- One of four legs that carry a shaker's tray on orbiting crank pins.
- Datum: top of the bearing on the pin, on the pin's axis.
- Below: a cup of 36 mm diameter holds the bearing, 22 mm outside. Its rim stands 2 mm above the datum, with three M3 threads on a 29 mm circle. The column must clamp the outer ring and stay off the inner one.
- On the pin: an M6 lock nut, 10 mm across flats, 11.5 mm across corners and 7 mm high; the stud ends at 8.5 mm.
- Above: the tray's underside at 39 mm, held by an M6 screw from above.
- Between 11 and 18.5 mm the column orbits, at 1.8 mm radius, inside a fixed 26.2 mm hole. A rubber splash ring, cut to suit, grips it just above.
- Load: 150 N sideways at the top, rotating at up to 2,500 rpm.
- Water and ethanol reach it.
- 8,000 a year.

This leg moves with the tray, so it should be light, and it should be stiff. Aluminium 6061-T6, turned from bar, suits both.

The stem is 19 mm across. It passes the fixed hole with 1.8 mm to spare at the closest point. Bending at its hollow root is 150 N x 32 mm on 526 mm³, about 9 MPa, so strength is no concern.

The foot is a 36 mm flange that matches the cup. A spigot of 21.9 mm reaches down 2.15 mm to the bearing, while the rim is only 2 mm high. The flange therefore stands 0.15 mm clear, and the three screws press on the outer ring. A recess 18 mm across keeps the spigot off the inner ring. Above it, a bore of 13 mm, ending 10 mm above the bearing, gives room for nut and stud.

At the top, an M6 thread 16 mm deep takes the tray's screw. Two flats, 17 mm apart, let a spanner hold the column while that screw is tightened.

The part in build123d (millimetres):

```python
"""Column."""

from math import cos, radians, sin
from build123d import *

PITCH = {3: 0.5, 4: 0.7, 5: 0.8, 6: 1, 8: 1.25, 28: 1}
CLEAR = {3: 3.4, 4: 4.5, 5: 5.5, 6: 6.6}
HIGH = (Align.CENTER, Align.CENTER, Align.MAX)
TRAY_Z = 196
COLUMN_BEARING = (8, 22, 11)
IDLER_Z = 118
IDLER_PIN = 28
IDLER_TOP = IDLER_PIN + COLUMN_BEARING[2]
COLUMN_D, COLUMN_THREAD, COLUMN_FLATS, COLUMN_Z = 19, 16, (17, 6), IDLER_Z + IDLER_TOP
CUP_D, CUP_PCD, CUP_LIP, CUP_NIP, CUP_FLANGE, NUT_ROOM = 36, 29, 2, 0.15, 6, (13, 10)  # the column's spigot nips the outer ring in its cup
CUP_SCREWS = [(CUP_PCD / 2 * cos(radians(a)), CUP_PCD / 2 * sin(radians(a))) for a in (90, 210, 330)]


def outline(*corners):
    """A face through (x, y) corners, anticlockwise; a third number rounds its corner."""
    face = Face(Wire.make_polygon([c[:2] for c in corners]))
    for x, y, r in (c for c in corners if len(c) == 3):
        face = face.fillet_2d(r, [face.vertices().sort_by_distance((x, y, 0))[0]])
    return face


def section(*corners):
    """An outline of (radius, height) corners, to be revolved about z."""
    return Plane.XZ * outline(*corners)


def tapped(d, depth):
    """A blind thread down from z = 0, drilled three pitches deeper."""
    core, deep = (d - PITCH[d]) / 2, depth + 3 * PITCH[d]
    return Solid.revolve(section((0, 0), (d / 2, 0), (d / 2, -depth), (core, -depth), (core, -deep), (0, -deep - 0.6 * core)), 360, Axis.Z)


def round_bar(profile):
    """The solid inside a turned profile that runs from the bottom up."""
    return Solid.revolve(section((0, profile[0][1]), *profile, (0, profile[-1][1])), 360, Axis.Z)


def column_profile():
    r, spigot, under, top = COLUMN_D / 2, COLUMN_BEARING[1] / 2 - 0.05, CUP_LIP + CUP_NIP, TRAY_Z - COLUMN_Z
    return [(spigot, 0), (spigot, under), (CUP_D / 2, under), (CUP_D / 2, CUP_FLANGE), (r + 1, CUP_FLANGE), (r, CUP_FLANGE + 1), (r, top - 0.5), (r - 0.5, top)]


def column_hollow():
    r = COLUMN_BEARING[1] / 2 - 2
    return [(r, 0), (r, 1), (NUT_ROOM[0] / 2, 1), (NUT_ROOM[0] / 2, NUT_ROOM[1])]


flats, high = COLUMN_FLATS
with BuildPart() as column:
    add(round_bar(column_profile()))
    add(round_bar(column_hollow()), mode=Mode.SUBTRACT)
    with Locations(*[(x, y, CUP_FLANGE) for x, y in CUP_SCREWS]):
        Hole(CLEAR[3] / 2, CUP_FLANGE)
    with Locations((0, 0, TRAY_Z - COLUMN_Z)):
        add(tapped(6, COLUMN_THREAD), mode=Mode.SUBTRACT)
        with GridLocations(0, 2 * flats, 1, 2):
            Box(COLUMN_D, flats, high, align=HIGH, mode=Mode.SUBTRACT)

result = column.part
```
